- Lower part of a robot's head: holds the camera and the motor that nods the head ±60°.
- Datum: pitch axis (along y) and the head's middle plane; the head looks to -x.
- Servo 23 x 12 x 24 mm: horn face at y = -18.6, case from y = -9.6 to 9.4, long end to the rear, ear holes at x = -8.5 and 18.5.
- The fixed strut's face is at y = -22. Its Ø14 journal reaches y = -18.6 and carries the Ø12 horn.
- Camera 8 x 8 x 3 mm, lens Ø7 x 7.5, looking forward at z = -3.4.
- The head's barrel sits on top at z = 7.6 and closes the far side from y = 9.7 with three 1.7 mm screws. A fourth goes up into it at x = -14.5, y = -7.4.
- One lead is plugged and tied from below.
- The forearm ends 36.5 mm under the axis.
- Loads: head 56 g; 3.5 N sideways, 27 mm up; 6 N down on the barrel.
- 200 yearly; keep it light.

With a 56 g head on it, the nodding joint needs no ball bearing. The horn's own rim runs in a sleeve of this part, reamed to 12.1 mm. The sleeve's mouth is drilled to 14.4 mm, and the strut's journal lands there if someone pushes the head. Both sizes are cut after printing, because a printed bore isn't round enough to run in.

The pod is an ABS box with 1.3 mm walls, printed on its floor. The far side stays open: the servo goes in there, and the barrel's wall then closes it. Short posts stand in front of the servo's ears, and lugs near the front and rear walls take the barrel's screws.

The camera sits in a square seat behind a Ø13.6 collar, which shields its lens and narrows to a 5.8 mm opening.

Openings in the floor pass plug, lead and tie. A finger between them is the tie's anchor, so the last lead can be connected with the head shut.

The part in FreeCAD (millimetres):

```python
"""Camera pod."""

import FreeCAD as App
import Part
from FreeCAD import Vector
import math

HEAD_Y, HEAD_Z = 10, 27  # the barrel's axis beside the forearm's roll axis and above the pitch axis
GAP = 0.4  # between links
SLIP = 0.2  # a side, where pieces push together
LEAD = 0.4  # lead-in chamfers
THIN = 1.3
LEAD_D = 2
TIE_W = 2.5
TIE_T = 1
ANCHOR_T, ANCHOR_L, TIE_PLAY = 2.4, 7, 1  # the strip that leads are tied to, and the room in the slots round it
SMALL_SCREW = dict(d=1.7, length=6, head_d=3.2, head_h=1.4, hole=2, pilot=1.4)  # pan head, self-tapping
SHELL_SCREW = dict(d=1.7, length=6, head_d=3.4, head_h=0.85, hole=2, pilot=1.4)  # countersunk, self-tapping
DRIVER_D = 4.2  # holes that pass a small screw and its driver
CASE_SHORT = 6.5
CASE_LONG = 16.5
COLLAR_Z = -4
CASE_TOP = -9
EAR_TOP = -12
EAR_Z = -14
GEAR_D = 5
GEAR_X = -6
EAR_L = 4
EAR_HOLES = (CASE_SHORT + EAR_L / 2, -CASE_LONG - EAR_L / 2)
POST_W, POST_L = 7, 5  # width of the posts that the ears are screwed to, and depth of the lugs for the barrel's screws
LUG_W = 5.5
STRUT_IN = 12
NECK_JOURNAL_D = 14
DRILL_POINT = 118
HEAD_REAR = 22
POD_W, POD_FRONT, POD_TOP, POD_BOTTOM, POD_R = 22, -19.4, 7.6, -10.4, 0.8
POD_BEVEL, POD_LAND = 3.1, 1
POD_BOSS_D = 20.8
POD_BOSS = 16.4
SLEEVE_D, SLEEVE_END = 17, STRUT_IN + HEAD_Y - GAP
SLEEVE_BORE = 12.1  # reamed: the plain bearing of the pitch axis, in which the horn's rim runs
SLEEVE_MOUTH = NECK_JOURNAL_D + 2 * SLIP  # drilled
LENS_Z, LENS_COLLAR_D, LENS_COLLAR_L, LENS_COLLAR_R, LENS_RIM_D, LENS_RIM_L, LENS_OPEN = -3.4, 13.6, 7, 1, 9.8, 2, 5.8
PITCH_HORN = -18.6  # from the head's middle
POD_SCREWS_AT, POD_LUG = ((-16, -6.9), (-16, 3), (18.8, -6.9)), 4.2  # from the far side
SADDLE_SCREW_AT, SADDLE_LUG = (-14.5, -7.4), 2.6  # up from the pod, on the near side
CAMERA_W = 8
CAMERA_LENS_D = 7
CAMERA_LENS_L = 7.5
POD_ANCHOR = (-11, 0.4)
POD_WAYS = (((-13, 6.5), (-3.1, POD_W / 2)), ((-16.2, -10), (-3.1, 3.4)), ((-13, -10), (-7.6, 0)))  # in the floor: for plug, tie and lead


def rod(d, z0, z1):
    return Part.makeCylinder(d / 2, abs(z1 - z0), Vector(0, 0, min(z0, z1)))


def cone(d0, d1, z0, z1):
    return Part.makeCone(d0 / 2, d1 / 2, abs(z1 - z0), Vector(0, 0, z0), Vector(0, 0, z1 - z0))


def bar(xs, ys, zs):
    size = [abs(b - a) for a, b in (xs, ys, zs)]
    return Part.makeBox(*size, Vector(min(xs), min(ys), min(zs)))


def across(width, middle=0):
    return middle - width / 2, middle + width / 2


def bore(d, mouth, floor):
    """A round seat with a lead-in at its mouth."""
    lead_in = cone(d + 2 * LEAD, d, mouth, mouth + math.copysign(LEAD, floor - mouth))
    return rod(d, mouth, floor).fuse(lead_in)


def spigot(d, root, end):
    """A round pilot with a lead-in at its end."""
    bevel = end - math.copysign(LEAD, end - root)
    return rod(d, root, bevel).fuse(cone(d, d - 2 * LEAD, bevel, end))


def screw_hole(screw, through):
    """Clearance for a pan-head screw."""
    return rod(screw["hole"], 0, -through)


def pilot_hole(screw):
    return rod(screw["pilot"], 0, -screw["length"] - 0.6)


def anchor(leads):
    """A strip that leads are tied to, at the place of the tie, with the tie's way round it."""
    face, half, wide, slot = LEAD_D / 2, leads * LEAD_D / 2, across(TIE_W + TIE_PLAY), TIE_T + TIE_PLAY
    strip = bar(across(2 * half), across(ANCHOR_L), (face, face + ANCHOR_T))
    way = [bar((side * half, side * (half + slot)), wide, (face, face + ANCHOR_T)) for side in (1, -1)]
    way.append(bar(across(2 * (half + slot)), wide, (face + ANCHOR_T, face + ANCHOR_T + slot)))
    return strip, way


def frame(origin, x_dir, z_dir):
    x_dir, z_dir = Vector(*x_dir), Vector(*z_dir)
    return App.Placement(Vector(*origin), App.Rotation(x_dir, z_dir.cross(x_dir), z_dir, "ZXY"))


def on_lead(at, along, away):
    """The place of a tie: y along its lead, its head opposite to away."""
    x_dir = Vector(*along).cross(Vector(*away))
    return frame(at, x_dir, x_dir.cross(Vector(*along)))


def put(place, *shapes):
    return [shape.transformed(place.toMatrix()) for shape in shapes]


OVER = App.Rotation(Vector(1, 0, 0), 180)
SIDE = frame((0, 0, 0), (1, 0, 0), (0, -1, 0))  # z toward the strut, along -y
LENS = frame((POD_FRONT, 0, LENS_Z), (0, 1, 0), (-1, 0, 0))
PITCH_SERVO = frame((0, PITCH_HORN, 0), (-1, 0, 0), (0, -1, 0))
EARS_BACK = [App.Placement(Vector(x, 0, EAR_Z), OVER) for x in EAR_HOLES]
POD_SEATS = [frame((x, POD_W / 2, z), (1, 0, 0), (0, 1, 0)) for x, z in POD_SCREWS_AT]
SADDLE_SEAT = App.Placement(Vector(*SADDLE_SCREW_AT, POD_TOP - SADDLE_LUG), OVER)
POD_TIE = on_lead((*POD_ANCHOR, LENS_Z - CAMERA_W / 2 - SLIP - LEAD_D / 2), (0, 1, 0), (1, 0, 0))  # under the camera's way in


def pod_side(wall=0):
    """The pod seen from the side, or its room, which is open at the top."""
    front, rear, bottom = POD_FRONT + wall, HEAD_REAR - wall, POD_BOTTOM + wall
    slant = POD_BEVEL + wall * (math.sqrt(2) - 1)
    points = [(front, bottom), (rear, bottom), (rear, POD_TOP - slant), (rear - slant, POD_TOP), (front, POD_TOP)]
    return Part.Face(Part.makePolygon([Vector(x, 0, z) for x, z in points + points[:1]]))


inside = POD_W / 2 - THIN
pod = pod_side().translated(Vector(0, inside, 0)).extrude(Vector(0, THIN - POD_W, 0))
corner = [e for e in pod.Edges
          if abs(e.CenterOfMass.x - POD_FRONT) < 0.01 and abs(e.CenterOfMass.y + POD_W / 2) < 0.01]
pod = pod.makeFillet(POD_R, corner)
pod = pod.multiFuse(put(SIDE, spigot(POD_BOSS_D - SLIP, 0, POD_BOSS), rod(SLEEVE_D, 0, SLEEVE_END)))

collar = rod(LENS_COLLAR_D, 0, LENS_COLLAR_L)
collar = collar.makeFillet(LENS_COLLAR_R, [e for e in collar.Edges if e.CenterOfMass.z > LENS_COLLAR_L - 0.01])
collar = collar.fuse(spigot(LENS_RIM_D, LENS_COLLAR_L, LENS_COLLAR_L + LENS_RIM_L))
pod = pod.multiFuse(put(LENS, collar))

pod = pod.cut(pod_side(THIN).translated(Vector(0, inside, 0)).extrude(Vector(0, -2 * inside, 0)))
pod = pod.cut(bar((0, HEAD_REAR - POD_BEVEL - POD_LAND), across(2 * inside), (0, POD_TOP)))
pod = pod.cut(bar(across(POD_BOSS_D), (-POD_W / 2, 0), (POD_TOP, HEAD_Z)))

posts = [bar(xs, across(POST_W), (EAR_TOP, CASE_TOP + SLIP))
         for xs in ((CASE_SHORT + SLIP, CASE_SHORT + SLIP + EAR_L), (-CASE_LONG - SLIP, THIN - HEAD_REAR))]
pod = pod.multiFuse(put(PITCH_SERVO, *posts))
for tool in put(
    PITCH_SERVO,
    rod(SLEEVE_BORE, CASE_TOP, 0),
    bore(SLEEVE_MOUTH, SLEEVE_END + PITCH_HORN, 0),  # the strut's journal lands here under a push
    cone(SLEEVE_MOUTH, 0, 0, -SLEEVE_MOUTH / 2 / math.tan(math.radians(DRILL_POINT / 2))),  # the drill's point leads the horn in
    rod(GEAR_D + 2 * SLIP, CASE_TOP, COLLAR_Z + SLIP).translated(Vector(GEAR_X, 0, 0)),
):
    pod = pod.cut(tool)
for ear in EARS_BACK:
    pod = pod.cut(put(PITCH_SERVO * ear, pilot_hole(SMALL_SCREW)))

# lug in the corner, and the driver's way through the floor
lug = bar((POD_FRONT - SADDLE_SCREW_AT[0], LUG_W / 2), across(LUG_W - SLIP), (0, -SADDLE_LUG))
pod = pod.multiFuse(put(SADDLE_SEAT, lug))
for tool in put(SADDLE_SEAT, screw_hole(SMALL_SCREW, SADDLE_LUG), rod(DRIVER_D, 0, POD_W)):
    pod = pod.cut(tool)

for seat in POD_SEATS:
    lug = bar(across(POD_LUG + SLIP), across(POD_LUG + SLIP), (-THIN, -THIN - POST_L))
    pod = pod.multiFuse(put(seat, lug))
    pod = pod.cut(put(seat, pilot_hole(SHELL_SCREW)))

for tool in put(
    LENS,
    rod(CAMERA_LENS_D + 2 * SLIP, 0, CAMERA_LENS_L + SLIP),
    bore(LENS_OPEN, LENS_COLLAR_L + LENS_RIM_L, 0),
    bar(across(CAMERA_W + 2 * SLIP), across(CAMERA_W + 2 * SLIP), (-THIN, 0)),
):
    pod = pod.cut(tool)

for xs, ys in POD_WAYS:  # the lead from the strut is plugged and tied from below, with the head shut
    pod = pod.cut(bar(xs, ys, (POD_BOTTOM, POD_BOTTOM + THIN)))

# a finger of the floor is its anchor
finger = bar((-LEAD_D / 2, POD_TIE.Base.z - POD_BOTTOM), (-ANCHOR_L, ANCHOR_L / 2), (LEAD_D / 2, LEAD_D / 2 + ANCHOR_T))
strip, way = anchor(1)
pod = pod.multiFuse(put(POD_TIE, finger.fuse(strip).removeSplitter()))
for tool in put(POD_TIE, *way):
    pod = pod.cut(tool)

result = pod.removeSplitter()
Part.show(result)
```
